Short arms of a welded truss need bracing against shear. Each bay has two parallel 25.4 mm aluminium tubes, 127 mm between centres, and is free for 152.4 mm along them, from a seam at 0 to a cross member. The brace lies in the plane of the two tube axes and carries up to 215 N, in tension or compression. With 7,600 needed a year, it has to be quick to make and to set in place by a welder. Use is indoors.

At this number the piece should need nothing but a saw. It is a straight length of 5/16 in 6061-T4 rod with both ends cut parallel, so that either end can go first.

The gap between the tubes is 101.6 mm. At 40 degrees to them, the rod is 158 mm long on its axis, and with its slanted ends it takes up 133 mm of the 152.4 mm bay, leaving about 9 mm at each end. At 35 degrees it would need 159 mm and wouldn't fit.

Each end is cut 50 degrees from square, so its face lies flat along the tube. That face is 12.3 mm long, more to weld than a square end offers.

As a pinned strut 158 mm long, the rod buckles at about 5.3 kN, against 215 N.

The model, in OpenSCAD:

```openscad
// Diagonal. Its axis is z and its middle the origin, which lies 76.2 mm from the seam, midway between the tubes.

$fn = 96;

INCH = 25.4;
CELL = 6 * INCH;
CHORD_D = INCH;
CLEAR = CELL - 2 * CHORD_D;  // between two chords
ROD_D = INCH * 5 / 16;
WEB_ANGLE = 40;  // to the chords

// length on the axis, the same mitre at the lower and the upper end
length = CLEAR / sin(WEB_ANGLE);
mitre = WEB_ANGLE - 90;
rise = ROD_D * tan(mitre);  // of the mitres, from the axis to x = ROD_D

module rod() {
    cylinder(d = ROD_D, h = length + 2 * ROD_D, center = true);
}

module mitred() {
    rotate([90, 0, 0])
        linear_extrude(height = 2 * ROD_D, center = true)
            polygon([
                [-ROD_D, -length / 2 - rise],
                [ROD_D, -length / 2 + rise],
                [ROD_D, length / 2 + rise],
                [-ROD_D, length / 2 - rise],
            ]);
}

intersection() {
    rod();
    mitred();
}
```
